- One sheet of the 16 mm stator stack in a two-phase stepper motor of 1.8° a step; it leads the flux of eight coils to the rotor.
- Rotor, on the centre: 22 mm across, 50 teeth 0.45 mm wide at the tip, air gap 0.07 mm.
- Coils: eight, 45° apart, alternately of phase A and B. Each side of a coil is a pack 2.8 mm thick and 1.4 mm along its pole, with 0.8 mm of insulation and play against the iron. A needle winds them from inside the bore.
- End caps centre themselves in the bore and are clamped by four M3 screws on a 26 mm square.
- Outline: 35 mm square, level with the end caps.
- The sheets must hold together as a stack before the caps go on.
- Flux alternates at 500 Hz at top speed.
- 620,000 a year, 31 to a motor. The 32nd sheet, at the rear end, is a separate part: it is pierced right through where this one has its pits, so that no pegs stand out under the end cap.

Flux at 500 Hz calls for thin sheets, and 620,000 a year for a progressive die, so this is 0.5 mm electrical steel.

Each pole has six teeth at the rotor's own 7.2° pitch. Poles 45° apart are then 6.25 pitches apart, and that quarter pitch makes the 1.8° step. Six teeth of 0.45 mm add up to 2.7 mm, so the stem is 3 mm wide. Half of its flux goes each way, which needs 1.5 mm of yoke; the slots' backs lie 15.6 mm from the centre and leave 1.9 mm at the sides.

The slots open into the bore through mouths 1.3 mm wide for the needle, and two packed coils leave it a lane of 0.9 mm. The bore is 22.14 mm.

Eight pegs, half sheared to 0.25 mm, press into the next sheet's pits with 0.02 mm of grip. Holes of 3.4 mm clear the screws, since the bore does the centring.

CAD program (build123d, mm):

```python
"""Stator lamination."""

import math
from build123d import *

FRAME = 35
HOLE_PITCH = 26  # NEMA 14 mounting holes
SHEET = 0.5
POLES = 8
POLE_STEP = 360 / POLES
ROTOR_TEETH = 50
TOOTH_STEP = 360 / ROTOR_TEETH
POLE_TEETH = 6
TOOTH_W = 0.45  # at the tip
TOOTH_H = 0.5
GROOVE_ROOT = 0.5  # width between two teeth at their roots
ROTOR_D = 22
AIR_GAP = 0.07  # 0.01 is left in a hot motor when every play and run-out lies one way
BORE_D = ROTOR_D + 2 * AIR_GAP  # honed to H6 in the stack
STACK_CHAMFER = 5.5
STACK_BLEND = 3
STEM_W = 3
SHOE_BACK = 12.75  # from the axis to where the stem meets its shoe; the iron behind each groove is wider than the teeth that it feeds
SHOE_TIP = 1.5  # thickness of the shoe at the slot's mouth
YOKE_FLAT = 15.6  # from the axis to the back of the slots
SLOT_R = 0.3
TIE_HOLE = 3.4
PEG_D = 1.5  # interlock, half sheared
PEG_H = 0.25
PEG_GRIP = 0.02  # peg over pit
STATOR_PEG = (15.5, 9.4)


def polar(radius, angle):
    return radius * math.cos(math.radians(angle)), radius * math.sin(math.radians(angle))


def turned(point, angle):
    x, y = point
    c, s = polar(1, angle)
    return x * c - y * s, x * s + y * c


def slope(angle):
    return math.tan(math.radians(angle))


def groove_corners(radius, depth):
    """The groove between two teeth, on the x axis: from tooth tip to tooth tip. Depth is outward."""
    half = TOOTH_STEP / 2 - math.degrees(TOOTH_W / 2 / radius)
    return [polar(radius, -half), (radius + depth, -GROOVE_ROOT / 2), (radius + depth, GROOVE_ROOT / 2), polar(radius, half)]


SHOE_HALF = (POLE_TEETH - 1) / 2 * TOOTH_STEP + math.degrees(TOOTH_W / BORE_D)
SHOE_EDGE = polar(BORE_D / 2, SHOE_HALF)
SHOE_HEEL = tuple(a + b for a, b in zip(SHOE_EDGE, polar(SHOE_TIP, POLE_STEP / 2)))
SHOE_SLOPE = (SHOE_BACK - SHOE_HEEL[0]) / (SHOE_HEEL[1] - STEM_W / 2)
POLE_GROOVES = [(i - (POLE_TEETH - 2) / 2) * TOOTH_STEP for i in range(POLE_TEETH - 1)]
STATOR_PEGS = [turned((STATOR_PEG[0], side * STATOR_PEG[1]), 90 * k) for k in range(4) for side in (1, -1)]


def behind_shoe(y, inset):
    """The point at y on a line that lies inset behind the shoe of the pole on the x axis."""
    return SHOE_BACK + inset * math.hypot(1, SHOE_SLOPE) - (y - STEM_W / 2) * SHOE_SLOPE, y


def slot_side(inset):
    """Corners of the slot beside the pole on the x axis, inset from the iron: the stem's two roots, then the slot's back corner."""
    side, back = STEM_W / 2 + inset, YOKE_FLAT - inset
    return [behind_shoe(side, inset), (back, side), (back, back * slope(POLE_STEP / 2))]


def across_slot(points):
    """Half a slot's corners, continued by their mirror images at the next pole."""
    return points + [turned((x, -y), POLE_STEP) for x, y in points[-2::-1]]


def slot_corners():
    """One winding slot, from a mouth that opens into the bore."""
    mouth = tuple(a - b for a, b in zip(SHOE_EDGE, polar(1, POLE_STEP / 2)))
    return across_slot([mouth, SHOE_HEEL, *slot_side(0)])


def stator_outline():
    with BuildSketch() as sketch:
        Rectangle(FRAME, FRAME)
        chamfer(sketch.vertices(), STACK_CHAMFER)
        fillet(sketch.vertices(), STACK_BLEND)
        Circle(BORE_D / 2, mode=Mode.SUBTRACT)
        with BuildSketch(mode=Mode.PRIVATE) as slot:
            Polygon(*slot_corners(), align=None)
            fillet([v for v in slot.vertices() if math.hypot(v.X, v.Y) > YOKE_FLAT], SLOT_R)
        groove = groove_corners(BORE_D / 2, TOOTH_H)
        with PolarLocations(0, POLES):
            add(slot.sketch, mode=Mode.SUBTRACT)
            with Locations(*[Rot(0, 0, angle) for angle in POLE_GROOVES]):
                Polygon((BORE_D / 2 - TOOTH_H, 0), *groove, align=None, mode=Mode.SUBTRACT)
        with GridLocations(HOLE_PITCH, HOLE_PITCH, 2, 2):
            Circle(TIE_HOLE / 2, mode=Mode.SUBTRACT)
    return sketch.sketch


outline = stator_outline()
pegs = STATOR_PEGS
pierced = False

with BuildPart() as sheet:
    extrude(outline, amount=SHEET)
    with BuildSketch():
        with Locations(*pegs):
            Circle((PEG_D - PEG_GRIP) / 2)
    extrude(amount=SHEET if pierced else PEG_H, mode=Mode.SUBTRACT)
    if not pierced:
        with BuildSketch(Plane.XY.offset(SHEET)):
            with Locations(*pegs):
                Circle(PEG_D / 2)
        extrude(amount=PEG_H)

result = sheet.part
```
